A gas spring holds up the tipped seat plate of a ride-on scrubber. This pin joins the spring's upper eye to the plate.

- Seat plate: upright steel side, 4 mm thick, with a 10.2 mm hole. Its outer face is the datum.
- Gas spring: flat eye, bore 6.1 mm, 6 mm thick, its middle 17 mm outside the datum. It must turn freely and come off for replacement with simple tools.
- The tank's wall stands 28 mm outside the datum, and nothing may touch it.
- Spring force 300 N, square to the pin.
- Painted with the plate; indoors, some damp.
- 400 a year.

The eye stands well away from the plate, so bending sets the size. At the plate's face 300 N x 17 mm is 5.1 N m; a 10 mm body has 98 mm³ and sees 52 MPa. Bright S355 bar of that size fits the hole as it comes, so I only turn the outer end and part the piece off. The inner end stands flush with the plate's inner face and is welded.

For the eye the pin steps down to 5.96 mm. The shoulder lies 0.25 mm short of the eye and keeps it from sliding inward. Here the lever is only 3.25 mm, which gives 47 MPa.

Outside the eye a groove 5 mm across and 0.75 mm wide takes a snap-on E-clip, which comes off with a screwdriver. The stud ends 23.5 mm from the plate, 4.5 mm clear of the tank. The turned end is masked for painting, or the eye would not go on. That leaves it bare, and in the damp it would rust and bind the eye, so it gets water-resistant grease before the eye goes on, and again with each new spring.

CAD program (CadQuery, mm):

```python
"""Seat stud, along z from the middle of the gas spring's eye; the seat plate's outer face, the datum, lies at z = -17."""

import cadquery as cq

SEAT_T = 4
SEAT_HALF = 186
STAY_PLANE = 203
STUD_D = 10
STUD_END = 6.5
STAY_PIN = 6.1
STAY_T = 6

STUD_GROOVE = (3.5, 4.25)  # for a DIN 6799 5 clip, from the middle of the eye
wall = SEAT_HALF

foot, body, (start, end) = wall - SEAT_T - STAY_PLANE, STUD_D / 2, STUD_GROOVE
pin, shoulder = (STAY_PIN - 0.14) / 2, -STAY_T / 2 - 0.25  # masked for painting from the shoulder out, and greased before the eye goes on
stud = (
    cq.Workplane("XZ")
    .polyline([
        (0, foot), (body, foot), (body, shoulder), (pin, shoulder),
        (pin, start), (2.5, start), (2.5, end), (pin, end),
        (pin, STUD_END - 0.5), (pin - 0.5, STUD_END), (0, STUD_END),
    ])
    .close()
    .revolve(360, (0, 0, 0), (0, 1, 0))
)

result = stud
```
